- Hand-held outer body of a cable socket. Carries the cable's 200 N tug to the latch, and its screen.
- Datum: front face, on the axis, latch upward.
- Plug: bore 15.9 mm, reaching back to 12.8 mm. Its groove, 45° left of the latch seen from the front, takes a rib 0.6 mm high and 1.7 mm wide.
- Insert, from behind: ⌀12.6 at the front, ⌀13.0 at 17 mm; there a collar of ⌀13.9 starts, ⌀14.1 at 26 mm. A clamp's ⌀14.1 sleeve follows to 31 mm.
- Latch: 2.7 mm wide. Its R1.2 toe is centred 3 mm back and 5.1 up, and is pulled forward. It passes outward from 5.5 to 22 mm; its tail, 7 up, stops under the wall at 24.4 mm. Each flank has a recess 0.65 mm deep, 14.9 to 16.9 mm back and from 6.2 up to a sloping top, 8.7 at its front and 9.0 at its back. It must stay in when the insert is out.
- Rubber ring: seat ⌀15, 12.1 to 14 mm.
- Nut: M17 × 1, 10.5 mm deep, its mouth at 32 mm.
- Falls of 1 m onto concrete.
- 200,000 a year.

Drops and the screen call for metal. Key, slot and inner lug would each be a machining step on a turned body, so at 200,000 a year it is die-cast zinc, nickel plated, with the thread cut afterwards.

The bore only widens toward the rear, from 12.9 to 13.2 mm and then to 14.1 mm at the collar's step, so one long core draws out.

The toe pulls on a lug 4.3 mm wide and 1.7 mm thick, up to 1.6 mm from its root: 200 × 1.6 / 2.07 = 155 MPa, where die-cast zinc yields at some 220. A shelf behind the lug carries the toe.

The slot is 3.1 mm wide and leaves 0.2 mm beside the latch. Two stakes narrow it to 2 mm on the inside, so the latch can't drop out.

A 2 mm relief lets the thread tool run out. The wall there is 0.64 mm, or 30 mm² round the ring, so the tug makes 7 MPa.

The part in CadQuery (millimetres):

```python
"""Shell. With the latch in place, both edges of the slot are staked into its flanks from inside the bore."""

from math import radians, tan
import cadquery as cq

DRAFT = 0.55  # of cores and hidden walls
TAPER = tan(radians(DRAFT))
NOSE_R, NOSE_ROUND = 7.9, 0.8
KEY_ANGLE = -45
KEY_R, KEY_TOP, KEY_FLANK = 8.5, 0.4, 47
BODY_R, BODY_ROUND = 9.6, 0.6
NOSE_END, RING_Y, SHOULDER_Y, BODY_END = 11.6, 12.1, 14, 32
GROOVE_R = 7.5  # seat of the ring
GRIP_Y, GRIP_PITCH, GRIP_DEPTH, GRIP_LAND, GRIPS = 24.8, 2.4, 0.25, 2.6, 2
SLOT_W, SLOT_Y, SLOT_END = 3.1, 4.9, 23.3
LUG_W, LUG_Z = 4.3, 2.8
LUG_T, SHELF_L = 1.7, 2  # the lug takes the pull on the latch, and its shelf carries the toe
SHELF_DROP = 0.2  # leaves the toe 0.3 of play between shelf and bore, as cast
BORE_R = 6.45
STEP_Y, STEP_R = 17, 7.05  # seat of the insert's collar
STAKE_Y, STAKE_L, STAKE_GAP, STAKE_Z = 15.4, 1.2, 2, 6.95  # two stakes keep the latch in when the insert is out
DENT_W, DENT_DEPTH = 1, 0.3  # where their metal comes from
THREAD_D = 17
SHELL_END = 41
RELIEF_R, RELIEF_W, RELIEF_LEAN, THREAD_CHAMFER = 7.85, 2, 0.05, 0.6  # the relief's walls lean for draft
PIVOT_Z = 5.1
TOE_R = 1.2


def across(y):
    """The workplane square to the axis at y; its normal points to the threaded end, its local x along Z."""
    return cq.Workplane("ZX", origin=(0, y, 0))


def rounded_rect(width, height, center, radius):
    """Sketch of a rectangle with rounded corners."""
    return cq.Sketch().push([center]).rect(width, height).reset().vertices().fillet(radius)


def bore_r(y):
    """Radius of the shell's bore at y, in the nose."""
    return BORE_R + y * TAPER


def seat_r(y):
    """Radius of the shell's bore at y, behind the step."""
    return STEP_R + (y - STEP_Y) * TAPER


def shell_bore():
    """The stepped bore."""
    bore = (
        cq.Workplane("XY")
        .polyline([(0, 0), (BORE_R, 0), (bore_r(STEP_Y), STEP_Y), (STEP_R, STEP_Y), (seat_r(SHELL_END), SHELL_END), (0, SHELL_END)])
        .close()
        .revolve(360, (0, 0, 0), (0, 1, 0))
    )
    lug = (
        across(0)
        .placeSketch(rounded_rect(NOSE_R, LUG_W, (LUG_Z + NOSE_R / 2, 0), 0.3))
        .extrude(LUG_T, taper=2)
    )
    shelf_z, shelf_top = LUG_Z + 0.1, PIVOT_Z - TOE_R - SHELF_DROP
    shelf = (
        across(LUG_T)
        .placeSketch(rounded_rect(shelf_top - shelf_z, LUG_W - 0.2, ((shelf_z + shelf_top) / 2, 0), 0.3))
        .extrude(SHELF_L, taper=2)
    )
    return bore.cut(lug).cut(shelf)


def shell_blank():
    """The shell before it is staked."""
    thread_r, thread_y = THREAD_D / 2, BODY_END + RELIEF_W
    # nose, ring groove, body and threaded end
    shell = (
        cq.Workplane("XY")
        .moveTo(0, 0)
        .lineTo(NOSE_R - NOSE_ROUND, 0)
        .tangentArcPoint((NOSE_R, NOSE_ROUND), relative=False)
        .lineTo(NOSE_R, NOSE_END)
        .lineTo(GROOVE_R, RING_Y)
        .lineTo(GROOVE_R, SHOULDER_Y)
        .lineTo(BODY_R - BODY_ROUND, SHOULDER_Y)
        .tangentArcPoint((BODY_R, SHOULDER_Y + BODY_ROUND), relative=False)
        .lineTo(BODY_R, BODY_END - RELIEF_LEAN)
        .lineTo(RELIEF_R, BODY_END + RELIEF_LEAN)
        .lineTo(RELIEF_R, thread_y - RELIEF_LEAN)
        .lineTo(thread_r, thread_y)
        .lineTo(thread_r, SHELL_END - THREAD_CHAMFER)
        .lineTo(thread_r - THREAD_CHAMFER, SHELL_END)
        .lineTo(0, SHELL_END)
        .close()
        .revolve(360, (0, 0, 0), (0, 1, 0))
    )
    # guide key, with a lead-in
    key_foot = KEY_TOP / 2 + tan(radians(KEY_FLANK))
    key = (
        across(0)
        .polyline([(KEY_R - 1, -key_foot), (KEY_R, -KEY_TOP / 2), (KEY_R, KEY_TOP / 2), (KEY_R - 1, key_foot)])
        .close()
        .extrude(NOSE_END)
        .rotate((0, 0, 0), (0, 1, 0), KEY_ANGLE)
    )
    lead_in = (
        cq.Workplane("XY")
        .polyline([(0, 0), (NOSE_R - NOSE_ROUND, 0), (KEY_R + 0.1, NOSE_ROUND), (KEY_R + 0.1, NOSE_END), (0, NOSE_END)])
        .close()
        .revolve(360, (0, 0, 0), (0, 1, 0))
    )
    shell = shell.union(key.intersect(lead_in))
    # grip steps, which stop at a land on each side
    grip_end = GRIP_Y + GRIPS * GRIP_PITCH
    teeth = [(BODY_R + 1, GRIP_Y)]
    for y in (GRIP_Y + i * GRIP_PITCH for i in range(GRIPS)):
        teeth += [(BODY_R, y), (BODY_R - GRIP_DEPTH, y + GRIP_PITCH - 0.15)]
    teeth += [(BODY_R, grip_end), (BODY_R + 1, grip_end)]
    steps = (
        cq.Workplane("XY")
        .polyline(teeth)
        .close()
        .revolve(360, (0, 0, 0), (0, 1, 0))
        .cut(cq.Workplane("XY").box(4 * BODY_R, 2 * SHELL_END, GRIP_LAND))
    )
    shell = shell.cut(steps)
    # latch slot
    slot = (
        cq.Workplane("XY", origin=(0, 0, BORE_R - 0.5))
        .placeSketch(rounded_rect(SLOT_W, SLOT_END - SLOT_Y, (0, (SLOT_Y + SLOT_END) / 2), 0.2))
        .extrude(BODY_R, taper=-3)
    )
    return shell.cut(slot).cut(shell_bore())


stake_w = SLOT_W - STAKE_GAP
stake_x = STAKE_GAP / 2 + stake_w / 2
stakes = (
    across(STAKE_Y)
    .pushPoints([(STAKE_Z / 2, stake_x), (STAKE_Z / 2, -stake_x)])
    .rect(STAKE_Z, stake_w)
    .extrude(STAKE_L)
    .cut(across(STAKE_Y).circle(bore_r(STAKE_Y + STAKE_L)).extrude(STAKE_L))
)
dent_x = SLOT_W / 2 + 0.3 + DENT_W / 2
dents = (
    across(STAKE_Y)
    .pushPoints([(BODY_R / 2, dent_x), (BODY_R / 2, -dent_x)])
    .rect(BODY_R, DENT_W)
    .extrude(STAKE_L)
    .intersect(across(STAKE_Y).circle(bore_r(STAKE_Y) + DENT_DEPTH).extrude(STAKE_L))
)

result = shell_blank().union(stakes).cut(dents)
```
